- Body of a belt-driven linear module, for dusty indoor use; 300 a year.
- Sizes in mm: x from mid-width, z from the underside.
- End blocks, 65 × 65, stand 956 apart. Each has M5 screws at x ±26, z 7 and 58, and 4 mm dowels at x ±20, z 4.5.
- A 15 wide guide rail sits at z 22.5. Its screws pull a nut strip, 12 wide with a 7 wide rib, up against z 20.7.
- The carriage passes: 58 wide at z 27.5–38.5, 46.6 wide up to 49.5, 38 wide up to 52.6, 33 wide through the top.
- A 30 wide belt returns at z 10.8–14.4.
- A 40 wide steel strip closes the top at z 64.5, on 3 × 1.5 magnets at x 17–20.
- Bed screws: M5 at x ±12, anywhere along. Flank accessories: z 20 and 46. Nuts must go in with the end blocks on.
- Loads: 50 N on the carriage; 2.3 kN on an end block in a crash.

The section is constant over 956 mm and full of undercuts, so it is extruded in 6063-T6. An extruded face isn't true enough for a guide rail: the seat carries 0.5 mm of stock and is milled to z 22.5, between shoulders 15.2 mm apart and 2 mm high. Both ends are milled in the same set-up, so the end blocks stand square to the rail.

The nut strip slides in a slot under 1.8 mm lips. Below it, a closed channel 43 × 7 mm leaves the belt 6.5 mm free at each edge. The top slot is 34 mm wide.

Six T-slots take screws anywhere along the body. The end blocks cover their ends, so each has a 22 × 9 mm gap in its lips, centred 23 mm from one end. The corner ports are extruded at M5 core size and only need tapping, 15 mm deep. In a crash each of the four screws takes 2,300/4 = 575 N.

CAD program (CadQuery, mm):

```python
"""Main profile."""

import math
import cadquery as cq

LENGTH, WIDTH = 1154, 65
HEIGHT = 65
PLATE, BLOCK = 12, 87                       # end plate and end block, along the body
PROFILE_Y = PLATE + BLOCK
PROFILE = LENGTH - 2 * PROFILE_Y
SIDE = WIDTH / 2
AXIS_Z = HEIGHT / 2
TOP_CHAMFER, EDGE = 3.5, 1
RECESS_W, RECESS_Z = 42.5, HEIGHT - 0.5     # the cover strip's bed
SLOT_W = 34                                 # the carriage's way under the strip
PITCH = {3: 0.5, 4: 0.7, 5: 0.8}
POINT = 0.3                                 # height of a 118 degree drill point over its diameter
WALL = 2.5
T_MOUTH, T_LIP, T_WIDE, T_DEEP = 5.3, 1.8, 8.6, 6.2     # T-slots for M5 slot nuts
BASE_SLOTS, LOW_SLOT_Z, HIGH_SLOT_Z = 24, 20, 46
ENTRY_W, ENTRY_L, ENTRY_DEPTH, ENTRY_Y = 9, 22, 2.5, 455        # a gap in each slot's lips takes the nuts with the end blocks on
RETURN_W, RETURN_Z, WEB_Z, WEB = 43, 8.5, 15.5, 3       # the belt's return channel and the web over it
LIP_Z = 60.5
SEAT_Z, SEAT_W, SEAT_STOCK = 22.5, 15.2, 0.5
BOSS_W, BOSS_Z = 21, 24.5
NUT_W = 12
NUT_LIP = 1.8
NUT_PLAY = 0.6
NUT_SLOT_H = 3.6
NUT_RIB_W = 7
PORT_X, PORT_DZ, PORT_SLIT, PORT_THREAD = 26, 25.5, 2.2, 15
DOWEL_X = 20
DOWEL_Z = 4.5
DOWEL_D = 4
DOWEL_HOLE = 7
MAGNET_W, MAGNET_T = 3, 1.5
SLIP = 0.02
BOTH = (-1, 1)
PORTS = [(i * PORT_X, AXIS_Z + k * PORT_DZ) for k in BOTH for i in (k, -k)]
DOWELS = [(i * DOWEL_X, DOWEL_Z) for i in BOTH]


def end_plane():
    """The profile's +y end, looking along the body."""
    return cq.Workplane("XZ", origin=(0, PROFILE / 2, 0))


def drilled_hole(d, depth):
    """A blind hole along -y that ends in the drill's point."""
    return (
        cq.Workplane("XY")
        .polyline([(0, 0), (d / 2, 0), (d / 2, -depth), (0, -depth - POINT * d)])
        .close()
        .revolve(360, (0, 0, 0), (0, 1, 0))
    )


def mirrored(points):
    """A whole outline from the points of its right half, bottom to top."""
    return [*points, *[(-x, z) for x, z in reversed(points)]]


def bar(points):
    """A bar as long as the profile, from the right half of its section."""
    return end_plane().polyline(mirrored(points)).close().extrude(PROFILE)


def extrusion():
    """The main profile as extruded, with stock left on the rail seat."""
    back, collar = SIDE - T_DEEP - 2, T_WIDE / 2 + 2
    nut_top, nut_slot, nut_mouth = SEAT_Z - NUT_LIP, (NUT_W + NUT_PLAY) / 2, (NUT_RIB_W + NUT_PLAY) / 2
    body = bar([(SIDE - EDGE, 0), (SIDE, EDGE), (SIDE, HEIGHT - TOP_CHAMFER), (SIDE - TOP_CHAMFER, HEIGHT),
                (RECESS_W / 2, HEIGHT), (RECESS_W / 2, RECESS_Z)])
    # Room for the rail, the carriage and the upper belt run; rebates for the magnets
    body = body.cut(bar([
        (nut_slot, nut_top - NUT_SLOT_H), (nut_slot, nut_top), (nut_mouth, nut_top),
        (nut_mouth, SEAT_Z + SEAT_STOCK), (SEAT_W / 2 - SEAT_STOCK, SEAT_Z + SEAT_STOCK), (SEAT_W / 2 - SEAT_STOCK, BOSS_Z),
        (BOSS_W / 2, BOSS_Z), (BOSS_W / 2, WEB_Z + WEB), (back, WEB_Z + WEB), (back, LOW_SLOT_Z + collar),
        (SIDE - WALL, LOW_SLOT_Z + collar), (SIDE - WALL, HIGH_SLOT_Z - collar), (back, HIGH_SLOT_Z - collar),
        (back, HIGH_SLOT_Z + T_WIDE / 2), (RETURN_W / 2, HIGH_SLOT_Z + collar), (RETURN_W / 2, LIP_Z), (SLOT_W / 2, LIP_Z),
        (SLOT_W / 2, RECESS_Z - MAGNET_T), (SLOT_W / 2 + MAGNET_W, RECESS_Z - MAGNET_T), (SLOT_W / 2 + MAGNET_W, HEIGHT)]))
    # Return channel
    body = body.cut(bar([(BASE_SLOTS / 2 - collar, WALL), (BASE_SLOTS / 2 - collar, RETURN_Z),
                         (RETURN_W / 2, RETURN_Z), (RETURN_W / 2, WEB_Z)]))
    # T-slots: two below, two in each flank
    t_slot = bar([(T_MOUTH / 2, 0), (T_MOUTH / 2, T_LIP), (T_WIDE / 2, T_LIP), (T_WIDE / 2, T_DEEP)])
    for i in BOTH:
        body = body.cut(t_slot.translate((i * BASE_SLOTS / 2, 0, 0)))
        for z in (LOW_SLOT_Z, HIGH_SLOT_Z):
            body = body.cut(t_slot.rotate((0, 0, 0), (0, 1, 0), -i * 90).translate((i * SIDE, 0, z)))
    # The die's radii
    body = (
        body.edges("|Y")
        .filter(lambda e: EDGE + 0.1 < e.Center().z < RECESS_Z - MAGNET_T - 0.1
                and (abs(e.Center().x) > SEAT_W / 2 or e.Center().z < WEB_Z))
        .fillet(0.5)
    )
    # Screw ports at the core size of M5, slit toward the inside
    port = (
        end_plane().circle((5 - PITCH[5]) / 2).extrude(PROFILE)
        .union(cq.Workplane("XY").box(PORT_SLIT, PROFILE, 8, centered=(True, True, False)))
    )
    for x, z in PORTS:
        angle = math.copysign(45 if z < AXIS_Z else 90, x)
        body = body.cut(port.rotate((0, 0, 0), (0, 1, 0), -angle).translate((x, 0, z)))
    return body


profile = extrusion().cut(
    cq.Workplane("XY", origin=(0, 0, SEAT_Z)).box(SEAT_W, PROFILE, HEIGHT, centered=(True, True, False))
)

# The nuts' entries, in the base and in both flanks
profile = profile.cut(
    cq.Workplane("XY")
    .pushPoints([(i * BASE_SLOTS / 2, ENTRY_Y) for i in BOTH])
    .slot2D(ENTRY_L, ENTRY_W, 90)
    .extrude(ENTRY_DEPTH)
)
for i in BOTH:
    profile = profile.cut(
        cq.Workplane("YZ", origin=(i * SIDE, 0, 0))
        .pushPoints([(ENTRY_Y, LOW_SLOT_Z), (ENTRY_Y, HIGH_SLOT_Z)])
        .slot2D(ENTRY_L, ENTRY_W)
        .extrude(-i * ENTRY_DEPTH)
    )

# Threads and dowel holes, the same in both ends
threads = end_plane().pushPoints(PORTS).circle(5 / 2).extrude(PORT_THREAD)
profile = profile.cut(threads).cut(threads.mirror("XZ"))
for x, z in DOWELS:
    dowel = drilled_hole(DOWEL_D - SLIP, DOWEL_HOLE).translate((x, PROFILE / 2, z))
    profile = profile.cut(dowel).cut(dowel.mirror("XZ"))

result = profile
```
